- Closes the gap where a flat lead leaves a servo's plastic case, and keeps the lead from kinking or being pulled through.
- Lead: three wires side by side, 1.25 mm each, at 1.3 mm pitch.
- Notch in the case: 6.0 mm wide, 2.6 mm high, centred on the lead, in a wall 1.1 to 1.25 mm thick. Its upper half is in one case part and its lower half in another, which closes from below.
- Outside the wall nothing may rise more than 1.6 mm above the lead's centre, since the servo is tilted lead first through a tight panel opening. It may reach out 7 mm at most.
- Inside the wall, the top of a circuit board lies 1.6 mm below the lead's centre, and two feet that hold the board stand 4.0 mm to each side of it.
- Handling tugs on the lead; dust, splashes and gear grease.
- 50,000 a year.

Sealing and strain relief both want something soft, and grease rules out natural rubber, so it is moulded in NBR.

The neck is 6.2 × 3.0 mm in a notch of 6.0 × 2.6 mm. Closing the case squeezes it by 0.4 mm in height, which seals the split notch without glue. Between its flanges are 1.3 mm for the wall.

The flanges are 7.6 mm wide and 1.0 mm thick, so they catch 0.8 mm of wall on each side against tugs. Only the inner one also rises 0.8 mm above the neck. Below, it ends level with the neck, 0.1 mm clear of the board. The outer one stays at neck height, 1.5 mm above the lead's centre, for the tilt into the panel.

A nose tapers outward over 3.5 mm and spreads the lead's bend. The slot is 1.05 mm high for 1.25 mm wires, so the rubber grips them. A side core forms it.

The model, in CadQuery:

```python
"""Grommet. x = 0 is the outside of the case's wall; the lead runs along x."""

import cadquery as cq

COVER_R = 0.8
BREAK = 0.1
LEAD_IN = 0.3
LEAD_PITCH = 1.3
LEAD_SLOT = 1.05  # the grommet grips the wires
NECK = (6.0, 2.6)  # the grommet's notch, half in the middle case and half in the cover
NECK_SQUEEZE = (0.2, 0.4)  # the cover presses the grommet into it
NECK_WALL = 1.3  # between its flanges
FLANGE = (7.6, 1.0)  # width, thickness
NOSE = (6.2, 2.6, 3.5)  # width, height, length

width, height = NECK[0] + NECK_SQUEEZE[0], NECK[1] + NECK_SQUEEZE[1]
grommet = cq.Workplane("XY").box(NECK_WALL, width, height, centered=(False, True, True))
for x, lip in ((-FLANGE[1], 0), (NECK_WALL, (FLANGE[0] - NECK[0]) / 2)):  # only the inner flange stands above the neck
    flange = cq.Workplane("XY", origin=(x, 0, -height / 2)).box(
        FLANGE[1], FLANGE[0], height + lip, centered=(False, True, False)
    )
    grommet = grommet.union(flange)

tip = cq.Sketch().rect(NOSE[0], NOSE[1]).vertices().fillet(COVER_R)
root = cq.Sketch().rect(NOSE[0] + 2 * LEAD_IN, NOSE[1] + 2 * BREAK).vertices().fillet(COVER_R)
nose = (
    cq.Workplane("YZ", origin=(-FLANGE[1] - NOSE[2], 0, 0))
    .placeSketch(tip, root.moved(cq.Location(cq.Vector(0, 0, NOSE[2]))))
    .loft()
)
slot = (
    cq.Workplane("YZ")
    .slot2D(2 * LEAD_PITCH + LEAD_SLOT, LEAD_SLOT)
    .extrude(2 * NOSE[2], both=True)
)

result = grommet.union(nose).cut(slot)
```
